In a backup module a power converter works hard for one minute, then rests for hours. It needs something on top that takes up its heat.
- Converter: flat top 36 mm wide and 32 mm long, 30 g, storing about 27 J/K itself.
- Loss: 22 W for 60 s. Its temperature may rise by 30 K at most in that time.
- Afterwards 0.6 l/s of air flows along the 32 mm direction and must carry the heat off.
- Room above the converter's top: 23.8 mm high, 60 mm wide, centred on it.
- 50,000 a year; no coolant, no fan.

One minute at 22 W is 1,320 J, so the sink is first a store and only then a radiator. The converter alone would rise by 1,320 / 27 = 49 K.

Aluminium 6063-T6 extrudes well into thin fins. The section has a 2.8 mm base, 51.8 mm wide, and ten fins 1.4 mm thick and 18 mm high. Sawn to the converter's 32 mm, it weighs 34 g and stores 31 J/K. Together they rise by 1,320 / 58 = 23 K.

The fins run with the air, which is also the direction of extrusion, so a saw cut finishes the part. Their 5.6 mm pitch leaves gaps of 4.2 mm for a slow flow. The total height of 20.8 mm leaves 3 mm to the roof. Tips and roots are rounded by 0.6 mm for the die. The flat underside is left whole for heat-conducting glue.

CAD program (CadQuery, mm):

```python
"""Heat sink."""

import cadquery as cq

CONVERTER = (36, 32, 8)
FINS, FIN_PITCH, FIN_T, FIN_H, SINK_BASE = 10, 5.6, 1.4, 18, 2.8

sink = (
    cq.Workplane("XY")
    .box((FINS - 1) * FIN_PITCH + FIN_T, CONVERTER[1], SINK_BASE, centered=(True, True, False))
    .rarray(FIN_PITCH, 1, FINS, 1)
    .box(FIN_T, CONVERTER[1], SINK_BASE + FIN_H, centered=(True, True, False))
    .edges("|Y")
    .fillet(0.6)
)

result = sink
```
